This lid keeps light out of a spectrophotometer's sample compartment. Positions are in mm from the hinge axis with the lid shut: y rearward, z up.
- It turns on a fixed 8 mm rod.
- It lies in a recess of the housing, 132 wide at the floor, with sides leaning out 1.5°. The floor is at z -19, the surrounding roof at z 9, the rear edge at y 14.1. The front is open, and the housing's front wall stands at y -270.
- The compartment's opening in that floor is 112 wide and runs from y -260 to -16. No light may enter straight.
- A separate outer panel, 128 x 270.7 and 2.5 thick, closes the lid's top flush with the roof. Its front 19.5 mm slopes down at 24°.
- One hand opens it at least 90° with at most 5 N, and it stays open. A shelf hangs at z 365.
- A 5 N push at the open lid's front edge and its weight press the panel against the recess's rear edge with 108 N.
- Wiped with 70% ethanol.
- 1,000 a year.

Light, an easy swing and a firm stop decide this part. It is an injection-moulded ABS V0 tray with walls of about 3 mm, open at the top for the panel. With the panel it weighs about 0.3 kg, so lifting takes 0.3 x 9.81 x 130 / 275 = 1.4 N at the tab.

The panel meets the recess's edge at 115°, past upright, and the lid rests there. Eight ribs stand under the panel at that place, and lead the 108 N to the rod. Ribs and side walls are all eyes on it, bored 8.3 mm so that they turn freely.

The rear lower edge has an 8 mm radius. A sharp corner would swing 20 mm from the axis and strike the floor at 19 mm; the rounded one stays within 18.5 mm.

A rim of 105 x 228 mm hangs 8 mm below the lid and dips at least 7.5 mm into the opening, so light has to turn twice. The finger tab stands 8 mm out at the front and is 57 mm wide at its tip.

The part in CadQuery (millimetres):

```python
"""Lid."""

import math

import cadquery as cq

WALL, DRAFT = 3, 1.5
TOP_D = 394
TOP_Z = 194
BROW_D = 20
BROW_H = 9
BAY_Z = 166
HINGE_Y = 68
HINGE_Z = 185
LID_W, LID_L, LID_TAIL, LID_SKIN, LID_GAP = 130, 267, 8, 2.5, 0.5
LID_TOP, LID_FACE = TOP_Z - HINGE_Z, BAY_Z + LID_GAP - HINGE_Z
RIB_W, RIB_L, RIB_H, RIB_Y = 105, 228, 8, -136
TAB_W, TAB_TIP, TAB_L, TAB_T = 68, 57, 8, 3
LID_RIBS = [s * x for s in (-1, 1) for x in (12, 35, 47, 55)]
ROD_HOLE = 8.3


def block(x0, x1, y0, y1, z0, z1):
    return cq.Workplane(origin=(x0, y0, z0)).box(x1 - x0, y1 - y0, z1 - z0, centered=False)


def rounded(width, length, r):
    sketch = cq.Sketch().rect(width, length)
    return sketch.vertices().fillet(r).reset() if r else sketch


def drafted(place, width, length, r, height, taper=DRAFT):
    base = rounded(width, length, r)
    pad = cq.Workplane(origin=place)
    if height > 0 and taper > 0:
        return pad.placeSketch(base).extrude(height, taper=taper)
    inset = abs(height) * math.tan(math.radians(taper))
    end = rounded(width - 2 * inset, length - 2 * inset, r - inset if r else 0)
    return pad.placeSketch(base, end.moved(cq.Location((0, 0, height)))).loft(ruled=True)


def lid_body():
    side = [
        (-LID_L, LID_FACE),
        (LID_TAIL - 0.5, LID_FACE),
        (LID_TAIL, LID_TOP),
        (BROW_D - TOP_D / 2 - HINGE_Y, LID_TOP),
        (1 - LID_L, LID_TOP - BROW_H - 0.5),
    ]
    return (
        cq.Workplane("YZ", origin=(-LID_W, 0, 0))
        .polyline(side)
        .close()
        .extrude(2 * LID_W)
        .edges(cq.selectors.NearestToPointSelector((0, LID_TAIL, LID_FACE)))
        .fillet(LID_TAIL)
        .intersect(drafted((0, 0, LID_FACE), LID_W, 3 * LID_L, 0, LID_TOP - LID_FACE, -DRAFT))
    )


def make_lid_panel(play=0):
    """The lid's outer skin, cemented into a rebate"""
    return (
        lid_body()
        .cut(lid_body().translate((0, 0, -LID_SKIN)))
        .intersect(
            block(
                1 - LID_W / 2 - play, LID_W / 2 - 1 + play,
                2.5 - LID_L - play, LID_TAIL - 1.8 + 3 * play,
                LID_FACE + 12, LID_TOP,
            )
        )
    )


drilled = True

room = (
    drafted(
        (0, (LID_TAIL - LID_L) / 2 + 0.5, LID_FACE + WALL),
        LID_W - 2 * WALL, LID_L + LID_TAIL - 2 * WALL - 2, 0, 30, -1,
    )
    .faces("<Z")
    .edges(">Y")
    .fillet(LID_TAIL - WALL)
)
for x in LID_RIBS:  # each is an eye on the rod, and leads the stop's load to it
    room = room.cut(drafted((x, -20, LID_FACE), 2.2, 54, 0, LID_TOP - LID_FACE - LID_SKIN, 0.55))

rib = drafted((0, RIB_Y, LID_FACE), RIB_W, RIB_L, 1.5, -RIB_H).cut(
    drafted((0, RIB_Y, LID_FACE - RIB_H), RIB_W - 2 * WALL, RIB_L - 2 * WALL, 1, RIB_H)
)

tab = (
    cq.Sketch()
    .polygon([
        (TAB_W / 2 + 1, 1.5 - LID_L),
        (-TAB_W / 2 - 1, 1.5 - LID_L),
        (-TAB_TIP / 2, -LID_L - TAB_L),
        (TAB_TIP / 2, -LID_L - TAB_L),
        (TAB_W / 2 + 1, 1.5 - LID_L),
    ])
    .vertices("<Y")
    .fillet(4)
    .reset()
)

lid = (
    lid_body()
    .union(rib)
    .union(cq.Workplane(origin=(0, 0, LID_FACE)).placeSketch(tab).extrude(TAB_T, taper=DRAFT))
    .cut(room)
    .cut(make_lid_panel(0.15))
)
if drilled:
    lid = lid.cut(cq.Workplane("YZ", origin=(-LID_W, 0, 0)).circle(ROD_HOLE / 2).extrude(2 * LID_W))

result = lid
```
